A coolant cabinet of about 1070 kg stands on a rectangular base, and we need the rail that ties the base's two side rails together at mid-depth. Measure from the floor at mid-width, and from this rail's front face. The side rails are 150 mm high channels of 4 mm steel. Their inner faces stand at 786 mm left and right, their flanges reach 51 mm further in at top and bottom, and each offers two M10 bolts, 28 mm behind the front face at heights of 36 and 124 mm. A leak pan rests on the rail at 142 mm. Truck forks of 150 x 50 mm pass through from the front, by openings centred 356 mm either side, and lift at a height of 107 mm. This rail shares each fork's 5.2 kN with two other crossings, so it takes about 1.8 kN a fork. It is a damp indoor place. 200 a year.

The rail has to carry the pan, let the forks through and bear on them at 107 mm. I fold it from 4 mm S235, laser-cut and powder coated, as a channel 142 mm high with a 60 mm top flange and a 55 mm bottom one.

Two windows of 188 x 64 mm, with 10 mm corners, have their top edges at 107 mm. They leave a fork 38 mm of side play and 14 mm of height. The top flange stiffens the 35 mm strip left above each window.

The flanges are 1454 mm long and end 59 mm short of each side rail. That clears the side rails' own flanges, which reach in 51 mm. Only the web runs on, to a tab folded back at each end, 50 mm deep and 128 mm high. The tab sits between the side rail's bends and takes the two M10 bolts in 11 mm holes.

The part in FreeCAD (millimetres):

```python
"""Cross rail, drawn lying with its front face up.

x = 0 is mid-width, y is the height above the floor, and z = 0 is the front face, with the rail behind it toward -z.
"""

import math

import FreeCAD as App
import Part
from FreeCAD import Vector

MID = 790
BASE_T = 4
FORK_W, FORK_H, FORK_Z, FORK_PITCH = 188, 64, 75, 712
RAIL_TAB = 28
RAIL_BOLT_Z = (36, 124)
PAN_Z = 142
CLEAR_M10 = 11


def flange(body, t, x, y, turn, width, depth):
    """Folds the edge at x, y that faces `turn`, between two reliefs."""
    outer = 2 * t
    relief = Part.makeBox(
        2 * outer, width + 2 * outer, t, Vector(-outer, -width / 2 - outer, -t)
    )

    def point(px, pz):
        return Vector(px, -width / 2, pz)

    def bend(radius):
        d = radius * math.sqrt(0.5)
        return point(-outer + d, -outer + d)

    profile = Part.Wire([
        Part.LineSegment(point(-outer - t, 0), point(-outer, 0)).toShape(),
        Part.Arc(point(-outer, 0), bend(outer), point(0, -outer)).toShape(),
        Part.LineSegment(point(0, -outer), point(0, -depth)).toShape(),
        Part.LineSegment(point(0, -depth), point(-t, -depth)).toShape(),
        Part.LineSegment(point(-t, -depth), point(-t, -outer)).toShape(),
        Part.Arc(point(-t, -outer), bend(outer - t), point(-outer, -t)).toShape(),
        Part.LineSegment(point(-outer, -t), point(-outer - t, -t)).toShape(),
        Part.LineSegment(point(-outer - t, -t), point(-outer - t, 0)).toShape(),
    ])
    fold = Part.Face(profile).extrude(Vector(0, width, 0))

    for shape in (relief, fold):
        shape.rotate(Vector(0, 0, 0), Vector(0, 0, 1), turn)
        shape.translate(Vector(x, y, 0))
    return body.cut(relief).fuse(fold).removeSplitter()


# A rail across the base, with a tab at each end for the side rails.
reach, inner = MID - BASE_T, MID - 63
rail = Part.makeBox(
    2 * reach, PAN_Z - 2 * BASE_T, BASE_T, Vector(-reach, 2 * BASE_T, -BASE_T)
)
rail = flange(rail, BASE_T, 0, 0, 270, 2 * inner, 55)
rail = flange(rail, BASE_T, 0, PAN_Z, 90, 2 * inner, 60)
for s in (-1, 1):
    rail = flange(rail, BASE_T, s * reach, 72, 90 - 90 * s, 128, 50)

windows = []
for s in (-1, 1):
    window = Part.makeBox(
        FORK_W,
        FORK_H,
        BASE_T,
        Vector(s * FORK_PITCH / 2 - FORK_W / 2, FORK_Z - FORK_H / 2, -BASE_T),
    )
    corners = [e for e in window.Edges if e.BoundBox.ZLength > BASE_T / 2]
    windows.append(window.makeFillet(10, corners))
bolts = [
    Part.makeCylinder(CLEAR_M10 / 2, 2 * MID, Vector(-MID, z, -RAIL_TAB), Vector(1, 0, 0))
    for z in RAIL_BOLT_Z
]

result = rail.cut(windows).cut(bolts).removeSplitter()
Part.show(result)
```
